The hollow handle of a toilet auger's crank needs its open end closed, and the same part must be the handle's second bearing on a 7 mm steel rod and carry its pull. From the handle's open face, the datum, there is a recess 33 mm across and 1.9 mm deep, then a bore of 25.1 mm that narrows by 1.1° a side. A bead in that bore is 23.6 mm across from 9.9 to 10.5 mm deep, with a 45° face behind it. On the rod sits a washer, 14 mm outside and 7.4 mm in bore, whose near face is at 14.8 mm and needs 0.8 mm of play. The user pulls with up to 100 N and cranks with 15 N sideways. The handle is pressed on once, by a small bench press, and isn't opened again. We need 30,000 a year, for wet use.

One moulding in PP does all three jobs: it is cheap in this number, runs on steel without grease and can snap.

A disc of 32.7 mm fills the recess. From it rise a spigot, 24.8 mm across and 14 mm deep with a 2 mm wall, and a separate hub for the rod. Coring the space between them avoids a thick lump that would sink.

The spigot has a 23.3 mm neck for the bead and a 24.5 mm barb behind it. They overlap by 0.45 mm all round and hold at 45°; a 20° lead eases the press. Two slides in the mould form the neck. The pull-off force is to be tested.

The hub's bore is 7.3 mm at the disc and opens slightly with draft. It ends at 14 mm, which leaves the play, and its end bears on the washer with 100 N over 68 mm², or 1.5 MPa.

Six ribs, 1.2 mm thick, brace the hub. They stop at 9.9 mm, below the barb, so that the lip can give.

The model, in FreeCAD:

```python
"""Grip plug. Closes the grip and is its second bearing; the washer bears on the end of its hub."""

from math import radians, tan
import FreeCAD as App
import Part
from FreeCAD import Vector

DRAFT, CORE_DRAFT = 0.6, 1.1  # mouldings
TAPER, CORE_TAPER = tan(radians(DRAFT)), tan(radians(CORE_DRAFT))
ROD_D = 7
PLAY = 0.3
BORE_R = (ROD_D + PLAY) / 2
GRIP_D = 29.5
FLANGE_T = 4
EDGE_R = 0.8
PLUG_D = 33
GRIP_WALL = 2.2
MOUTH_R = GRIP_D / 2 - GRIP_WALL
PLUG_T, PLUG_RIM, PLUG_L, SPIGOT_L, SPIGOT_T, RIB_T, RIBS = 2.5, 1.9, 14, 14, 2, 1.2, 6
BEAD_AT, BEAD_R, BEAD_LAND, BARB, LEAD = 10.5, 11.8, 0.6, 0.45, tan(radians(20))

rim, spigot, hub = (PLUG_D - PLAY) / 2, MOUTH_R - PLAY / 2, BORE_R + PLUG_T
inner, neck, barb = spigot - SPIGOT_T, BEAD_R - PLAY / 2, BEAD_R + BARB
crest = BEAD_AT + BARB + BEAD_LAND

# disc, spigot with its neck and barb, and hub
section = [
    (BORE_R, 0),
    (rim, 0),
    (rim, PLUG_RIM - (rim - spigot) * CORE_TAPER),
    (spigot, PLUG_RIM),
    (spigot, FLANGE_T),
    (neck, BEAD_AT - BEAD_LAND - BARB / LEAD),
    (neck, BEAD_AT - PLAY / 2),
    (barb, BEAD_AT + BARB),
    (barb, crest),
    (barb - (SPIGOT_L - crest) * LEAD, SPIGOT_L),
    (inner + SPIGOT_L * TAPER, SPIGOT_L),
    (inner, PLUG_T),
    (hub, PLUG_T),
    (hub - PLUG_L * TAPER, PLUG_L),
    (BORE_R + PLUG_L * TAPER, PLUG_L),
]
outline = Part.makePolygon([Vector(x, 0, z) for x, z in section + section[:1]])
plug = Part.Face(outline).revolve(Vector(0, 0, 0), Vector(0, 0, 1), 360)
rounded = [
    e
    for e in plug.Edges
    if isinstance(e.Curve, Part.Circle)
    and min(abs(e.Curve.Center.z), abs(e.Curve.Center.z - PLUG_T)) < 0.01
]
plug = plug.makeFillet(EDGE_R, rounded)

# ribs from hub to spigot; they end below the barb, which has to give
rib_top = BEAD_AT - BEAD_LAND
foot_y = RIB_T / 2
top_y = foot_y - (rib_top - PLUG_T) * TAPER
rib_x = hub - SPIGOT_T / 4
profile = [(-foot_y, PLUG_T), (foot_y, PLUG_T), (top_y, rib_top), (-top_y, rib_top)]
outline = Part.makePolygon([Vector(rib_x, y, z) for y, z in profile + profile[:1]])
rib = Part.Face(outline).extrude(Vector(inner - hub + SPIGOT_T / 2, 0, 0))
ribs = [rib.rotated(Vector(0, 0, 0), Vector(0, 0, 1), i * 360 / RIBS) for i in range(RIBS)]

result = plug.multiFuse(ribs)
Part.show(result)
```
